Behind a clear window in a switch housing, something green must show while the contacts are open. It rides on a red plastic lever that swings about 28° and is thrown hard against its stop at every trip.

Datum: the face of the lever's 3 mm plate, and the middle of the window when open. The window is 2.1 mm wide and shows the space from 6.8 mm off the plate to the housing wall at 13.3 mm. Its inner face is the front limit. The green face should lie 0.2 mm behind it. The plate has a through slot 1.4 mm wide, running from 1.4 to 4.4 mm behind that green face. On one side the lever's own red surface begins 1.35 mm from the middle.

It must hold without glue. Make 400,000 a year, flame retardant.

The colour has to fill the window, and the piece has to stay in a slot through repeated shocks. A moulding in green PA6 V0 needs no paint and is tough enough to press in.

The face is a strip 2.4 mm wide, wider than the 2.1 mm window yet 0.15 mm clear of the red surface. It is 1.2 mm thick and 13 mm long, which leaves 0.3 mm to the housing wall.

A tenon 1.44 × 3.04 mm presses into the 1.4 × 3.0 mm slot, 0.02 mm tight on each side, and goes 2.4 mm into the 3 mm plate. From the tenon a rib of about the same section runs 7.5 mm up the back of the strip, so the long thin strip is stiff where it leaves the plate. The mould parts at the tenon's shoulder.

The part in build123d (millimetres):

```python
"""Flag."""

from math import copysign
from build123d import *

POLE = 27
WALL = 1.5
RIB = 1.2
DRAFT = 0.5
TIGHT = 0.02
SIDE = POLE / 2
FLOOR = SIDE - WALL
CARRIER_Z = (-4.3, -1.3)
FLAG_W = 2.4
FLAG_TENON = (0.7, -4.4, -1.4)


def poly(*points, r=0):
    with BuildSketch() as sketch:
        with BuildLine():
            Polyline(*points, close=True)
        make_face()
        if r:
            fillet(sketch.vertices(), r)
    return sketch.sketch


def rect(x0, x1, y0, y1, r=0):
    return poly((x0, y0), (x1, y0), (x1, y1), (x0, y1), r=r)


def prism(sketch, z0, z1, mode=Mode.ADD):
    extrude(sketch.moved(Pos(0, 0, z0)), z1 - z0, dir=(0, 0, 1), mode=mode)


def slab(sketch, z0, *ends, mode=Mode.ADD, angle=DRAFT):
    """A moulded prism: full size at z0, drafted toward each of its ends."""
    for z1 in ends:
        for face in sketch.faces():
            with BuildPart() as p:
                prism(face, z0, z1)
                draft(p.faces().filter_by(Plane.XY, reverse=True), Plane.XY.offset(z0), copysign(angle, z1 - z0))
            add(p.part, mode=mode)


half, back, front = FLAG_TENON
with BuildPart() as p:
    slab(rect(-FLAG_W / 2, FLAG_W / 2, -RIB, 0), 0, FLOOR - 0.3 - CARRIER_Z[1])
    slab(rect(-half - TIGHT, half + TIGHT, back - TIGHT, -RIB / 2), 0, 7.5)
    prism(rect(-half - TIGHT, half + TIGHT, back - TIGHT, front + TIGHT), -2.4, 0)

result = p.part
```
